- Ties a robot's four 30 mm square posts together, and carries lamp doors, handle and covers.
- Datum: robot's axis; front is −y, bearings run from the front.
- Posts: (±60, −140), and 130 out at 120 and 240 degrees. Each has an M5 bracket screw 29 outward.
- A column 184 across moves through the centre. Its carriage, ±78 wide, reaches y −153, and the nut that travels under it y −153.5.
- Door axes: 196 out at 60, 180 and 300 degrees. Each has a 10 mm shaft, three M4 on a 38 circle, and M4 at ±39 and ±89 (the last 8 inward).
- Handle: M5 at (±189, 12) and (±189, 60); 36 N m a side.
- Covers: M4 220 out at ±38 and ±84 degrees, and at (±43.5, −228). Their inside radius is 234; in front, y −240. At 90 and 270 degrees a seam strip 20 wide runs down behind them past the deck, and reaches in to 230.8.
- Devices: M4 at (±21, −226), and ±35 beside points 203 out at 131 and 229 degrees.
- Cables: four 26 mm holes, 36 beside the rear posts.
- 200 a year.

Nearly everything here is a hole in the right place, so the deck is one flat plate, laser-cut from 5 mm 6061-T6, tapped and anodised. There are no bends and no loose nuts, and door bearings, servos and covers all take their position from one cut.

The handle decides the thickness. Its 36 N m on screws 48 mm apart pulls one M5 with 750 N, which six turns of thread in 5 mm of aluminium bear easily.

The disc is 460 mm across, 4 mm inside the covers, but only 0.8 mm inside their two seam strips, so it can't grow there. A 120 mm wide tongue runs forward to y −238, to reach the front panel's screws.

The centre is one well: a 194 mm circle for the column, joined to a 162 mm wide slot for its carriage. That leaves 5 and 3 mm of clearance, and 2.5 mm ahead of the nut. The front posts stand inside the slot, and the rear ones pass through 30.5 mm square holes. All four are held by brackets, so the deck can be lowered over the posts. Each door shaft has a 14 mm hole.

The part in FreeCAD (millimetres):

```python
"""Upper deck."""

import math
import FreeCAD as App
import Part
from FreeCAD import Vector

WALL = 3
BODY_R = 237
FACE_Y = -247
FACE_R = 516
AIR_BEARINGS = (120, 240)
VENT_BEARINGS = (131, 229)
MOUNT_X = (219, 259)
MOUNT_Y = (12, 60)
BRACKET_HOLES = (30, 48)
DECK_T = 5
DECK_R = 230
POST = 30
POST_X, POST_Y, REAR_POST_R = 60, -140, 130
TAB_W = 20
TAB_HOLE = 14
EAR_REACH = 7
BOXES = {"Speaker": (56, 30, 46), "Air probe": (56, 30, 46), "Door switch": (28, 14, 40)}
DOORS = (60, 180, 300)
DOOR_AXIS = 196
HOUSING_PCD = 38
SERVO_FEET = 39
LINER_EAR = (89, 8)
COLUMN_R = 92
UPRIGHT_W = 156
SIDES = (1, -1)


def pos(x, y=0):
    return App.Placement(Vector(x, y, 0), App.Rotation())


def turn(angle):
    return App.Placement(Vector(0, 0, 0), App.Rotation(Vector(0, 0, 1), angle))


def polar(bearing, r=0):
    """The place at that bearing and radius; its -y points outward."""
    return turn(bearing) * pos(0, -r)


def pair(x, y=0):
    return [pos(s * x, y) for s in SIDES]


def each(outer, inner):
    return [a * b for a in outer for b in inner]


def ears(name):
    return pair(BOXES[name][0] / 2 + EAR_REACH)


def tab_ring(bearings, r, width=TAB_W):
    """Tabs whose two edges touch a wall of that inner radius."""
    return [polar(b, math.sqrt(r**2 - (width / 2) ** 2)) for b in bearings]


def tab_holes(tabs):
    return each(tabs, [pos(0, TAB_HOLE)])


FACE_CENTRE = FACE_Y + FACE_R
DRIVE_SIDES = [turn(0), turn(180)]
FRONT_POSTS, REAR_POSTS = pair(POST_X, POST_Y), [polar(b, REAR_POST_R) for b in AIR_BEARINGS]
POSTS = FRONT_POSTS + REAR_POSTS
FRONT_TABS = tab_ring((-84, -38, 38, 84), BODY_R - WALL)
CONSOLE_TABS = each([pos(0, FACE_CENTRE)], tab_ring((-5, 5), FACE_R - WALL))
DOOR_SWITCH = pos(0, -226)
VENT_UNITS = {"Air probe": polar(VENT_BEARINGS[0], 203), "Speaker": polar(VENT_BEARINGS[1], 203)}
DOOR_AXES = [polar(b, DOOR_AXIS) for b in DOORS]
HOUSING_SCREWS = [polar(b, HOUSING_PCD / 2) for b in (0, 120, 240)]
HANDLE_SIDES = [pos(0, sum(MOUNT_Y) / 2) * side for side in DRIVE_SIDES]
HANDLE_FEET = [pos(MOUNT_X[0] - BRACKET_HOLES[0], s * BRACKET_HOLES[1] / 2) for s in SIDES]
DECK_BRACKETS = each(POSTS, [pos(0, -POST / 2) * turn(180)])
GROMMET_HOLE = 26
RISERS = each([polar(b, 128) for b in AIR_BEARINGS], pair(36))


def keyhole(radius, width, bottom, r):
    """The face of a circle with a block running down to y = bottom, its two lower corners rounded."""
    x = width / 2
    y = -math.sqrt(radius**2 - x**2)
    k = r * (1 - math.sqrt(0.5))
    edges = [
        Part.Arc(Vector(x, y, 0), Vector(0, radius, 0), Vector(-x, y, 0)),
        Part.LineSegment(Vector(-x, y, 0), Vector(-x, bottom + r, 0)),
        Part.Arc(Vector(-x, bottom + r, 0), Vector(-x + k, bottom + k, 0), Vector(-x + r, bottom, 0)),
        Part.LineSegment(Vector(-x + r, bottom, 0), Vector(x - r, bottom, 0)),
        Part.Arc(Vector(x - r, bottom, 0), Vector(x - k, bottom + k, 0), Vector(x, bottom + r, 0)),
        Part.LineSegment(Vector(x, bottom + r, 0), Vector(x, y, 0)),
    ]
    return Part.Face(Part.Wire([e.toShape() for e in edges]))


def square_bar(w, t, r):
    """A square bar on z = 0, centred, with rounded upright edges."""
    bar = Part.makeBox(w, w, t, Vector(-w / 2, -w / 2, 0))
    return bar.makeFillet(r, [e for e in bar.Edges if e.BoundBox.ZLength > t / 2])


def plate(face, t, holes=(), cutouts=()):
    """A flat plate on z = 0. holes: (diameter, places); cutouts: solids."""
    tools = list(cutouts)
    for d, places in holes:
        tools += [Part.makeCylinder(d / 2, t, p.Base) for p in places]
    return face.extrude(Vector(0, 0, t)).cut(tools)


UPPER_WAYS = RISERS

shape = keyhole(DECK_R, 120, -238, 6)
well = keyhole(COLUMN_R + 5, UPRIGHT_W + 6, -156, 3).extrude(Vector(0, 0, DECK_T))
post_hole = square_bar(POST + 0.5, DECK_T, 1)
tapped = each(DOOR_AXES, HOUSING_SCREWS + pair(*LINER_EAR) + pair(SERVO_FEET)) + tab_holes(FRONT_TABS + CONSOLE_TABS) + [p for name, at in VENT_UNITS.items() for p in each([at], ears(name))]
holes = [(4, tapped + each([DOOR_SWITCH], ears("Door switch"))), (5, each(HANDLE_SIDES, HANDLE_FEET) + tab_holes(DECK_BRACKETS)), (14, DOOR_AXES), (GROMMET_HOLE, UPPER_WAYS)]

result = plate(shape, DECK_T, holes, [well, *[post_hole.transformed(at.toMatrix()) for at in REAR_POSTS]])
Part.show(result)
```
